- Job: give one hatch screw a firm thread at the edge of a drone's fuselage opening.
- Datum: the deck's rim at this station. The hatch continues the same skin above the rim, over a foam seal 1.4 mm high when squeezed.
- Deck and hatch are 1.7 mm thick. The skin curves, and at the screw it leans inward about 23° from upright.
- The M4 × 8 screw enters square to the skin, 12 mm above the rim, through a 5 mm hole in the hatch. It is undone often, in the field.
- A bulkhead's front face stands 17 mm aft of the screw; the part must stay clear of it.
- Air load on the hatch: about 15 N outward at this screw.
- The part stays with the deck when the hatch comes off.
- Quantity: 30 a year.

The thread must sit behind the hatch but belong to the deck, so the tab bridges the rim. Its lower 24 mm is bonded inside the deck, and its upper 20 mm stands behind the hatch.

Its outer face follows the hull's inside with 0.2 mm left for glue. That face curves two ways, so I print it in PA12 rather than machine it.

The tab is 7 mm thick. A 5 mm bore, square to the skin, takes a 6 mm long M4 metal insert, because a thread cut in nylon would wear with repeated opening. Along the fuselage it reaches 12 mm ahead of the screw and 14 mm behind, which leaves 3 mm to the bulkhead.

The bonded area is roughly 24 × 26 = 620 mm², so 15 N is a very small load on the glue.

CAD program (build123d, mm):

```python
"""Port middle hatch tab. x to port, y aft, z up.

The origin is on the fuselage's centre plane, at the height of the parting between belly and deck.
At this screw, y = -485, the deck's rim is at z = 100.
"""

import functools
import math
from bisect import bisect
from build123d import *

GLUE = 0.2
FUSELAGE = ((-858, 9, 6, 8, 2.0, 2.0), (-852, 25, 15, 21, 2.1, 2.0), (-835, 50, 27, 42, 2.4, 2.1), (-800, 80, 40, 69, 2.9, 2.2),
            (-740, 109, 52, 100, 3.5, 2.4), (-650, 135, 61, 134, 4.1, 2.7), (-520, 156, 66, 168, 4.5, 3.2), (-380, 165, 67, 188, 4.5, 3.8),
            (-240, 168, 67, 195, 4.5, 4.2), (-100, 168, 67, 195, 4.5, 4.2), (60, 168, 67, 193, 4.5, 4.2), (170, 168, 67, 186, 4.5, 4.2),
            (262, 164, 66, 170, 4.5, 4.0), (300, 153, 60, 150, 4.3, 3.7), (316, 138, 50, 132, 4.1, 3.5), (320, 122, 39, 118, 4.0, 3.5))
SHELL = 1.7
DRAFT = 3
HATCH_TO = -185
SADDLE_TO = 240
RIM = ((-830, 76), (HATCH_TO, 121), (60, 121), (SADDLE_TO, 125))
HATCH_SLOPE = math.degrees(math.atan2(RIM[1][1] - RIM[0][1], RIM[1][0] - RIM[0][0]))
HATCH_SCREW_Y, HATCH_SCREW_UP = (-675, -485, -233), 12
CUT, KEEP = Mode.SUBTRACT, Mode.INTERSECT
ON_END = (Align.CENTER, Align.CENTER, Align.MIN)
ALL = (-2500, 2500)


def rod(at, along, d, length, mode=Mode.ADD):
    """A round boss on the part being built."""
    with Locations(facing(at, along)):
        Cylinder(d / 2, length, align=ON_END, mode=mode)


def bore(at, along, d, depth):
    rod(at, along, d, depth, CUT)


def block(xs, ys, zs, mode=Mode.ADD):
    """A pad or pocket between the given limits."""
    with Locations(tuple(sum(s) / 2 for s in (xs, ys, zs))):
        Box(*(max(s) - min(s) for s in (xs, ys, zs)), mode=mode)


def row_at(rows, y):
    """The row at y, on curves that pass through the given rows and never overshoot them."""
    k = min(max(bisect([r[0] for r in rows], y) - 1, 0), len(rows) - 2)
    step = rows[k + 1][0] - rows[k][0]
    t = (y - rows[k][0]) / step

    def slope(j, i):
        runs = [(rows[m + 1][0] - rows[m][0], rows[m + 1][i] - rows[m][i]) for m in (j - 1, j) if 0 <= m < len(rows) - 1]
        (a, p), (b, q) = runs[0], runs[-1]
        return 3 * (a + b) / ((a + 2 * b) * a / p + (2 * a + b) * b / q) if p * q > 0 else 0

    return [(1 + 2 * t) * (1 - t) ** 2 * rows[k][i] + t * (1 - t) ** 2 * step * slope(k, i)
            + t * t * (3 - 2 * t) * rows[k + 1][i] + t * t * (t - 1) * step * slope(k + 1, i) for i in range(1, 6)]


def skin_point(rows, y, side, angle):
    """A point on the upper (side 1) or lower half of a body; the angle runs from port, 0, to starboard, 180."""
    half, below, above, n_below, n_above = row_at(rows, y)
    high, n = (above, n_above) if side > 0 else (below, n_below)
    c, s = math.cos(math.radians(angle)), math.sin(math.radians(angle))
    r = (abs(c) ** n + abs(s) ** n) ** (-1 / n)
    lean = math.tan(math.radians(DRAFT)) if rows is FUSELAGE else 0
    return Vector((half - lean * high * r * s) * r * c, y, side * high * r * s)


def skin_normal(rows, y, side, angle):
    along = skin_point(rows, y + 0.05, side, angle) - skin_point(rows, y - 0.05, side, angle)
    around = skin_point(rows, y, side, angle + 0.05) - skin_point(rows, y, side, angle - 0.05)
    return along.cross(around).normalized() * side


def girth(rows, y, side, inset=0.0):
    """Half the outline at y, moved in from the skin by inset."""
    steps, points = 24 if rows is FUSELAGE else 16, []
    for k in range(steps + 1):
        n = skin_normal(rows, y, side, 180 * k / steps)
        n = Vector(n.X, 0, n.Z if 0 < k < steps else 0)
        p = skin_point(rows, y, side, 180 * k / steps) - n * (inset / n.length ** 2)
        points.append(p if 0 < k < steps else Vector(p.X, y, 0))
    return Edge.make_spline(points, parameters=list(range(steps + 1)))


def stations(rows, y0, y1):
    """Places for a loft's sections, closer together at its ends and where the skin is steep."""
    fine = [y0 + (y1 - y0) * k / 1000 for k in range(1001)]
    line, run = [skin_point(rows, y, 1, 45) for y in fine], [0]
    for a, b in zip(line, line[1:]):
        run.append(run[-1] + (b - a).length)
    count = round(1.3 * math.sqrt(run[-1]))
    shares = [0.15 * k / count + 0.85 * math.sin(math.pi * k / count / 2) ** 2 for k in range(1, count)]
    return [y0, *(fine[bisect(run, run[-1] * share)] for share in shares), y1]


def closed(*edges):
    """A wire through the edges in turn, with straight lines across the gaps."""
    gaps = [Edge.make_line(a @ 1, b @ 0) if (a @ 1 - b @ 0).length > 1e-6 else None for a, b in zip(edges, edges[1:] + edges[:1])]
    return Wire([e for couple in zip(edges, gaps) for e in couple if e is not None])


@functools.cache
def half_shell(rows, y0, y1, side, outer, inner):
    return Solid.make_loft([closed(girth(rows, y, side, outer), girth(rows, y, side, inner).reversed()) for y in stations(rows, y0, y1)])


def facing(at, along):
    """The place of a round piece with its z along the given way."""
    return Plane(origin=at, z_dir=along).location


def rim_z(y):
    return RIM[1][1] + min(y - HATCH_TO, 0) * math.tan(math.radians(HATCH_SLOPE))


def on_deck(y, z):
    """The point of the port skin at that height above the parting, and the way out."""
    angle = min((a / 4 for a in range(20, 320)), key=lambda a: abs(skin_point(FUSELAGE, y, 1, a).Z - z))
    return skin_point(FUSELAGE, y, 1, angle), skin_normal(FUSELAGE, y, 1, angle)


def hatch_screw(y):
    return on_deck(y, rim_z(y) + HATCH_SCREW_UP)


@functools.cache
def make_hatch_tab(y):
    """Bonded inside the deck's rim; it takes the insert of one hatch screw."""
    at, out = hatch_screw(y)
    with BuildPart() as tab:
        add(half_shell(FUSELAGE, y - 12, y + 14, 1, SHELL + GLUE, SHELL + GLUE + 7))
        block((at.X - 18, 200), ALL, (rim_z(y) - 24, at.Z + 8), KEEP)
        bore(at, -out, 5, 14)
    return tab.part


result = make_hatch_tab(HATCH_SCREW_Y[1])
```
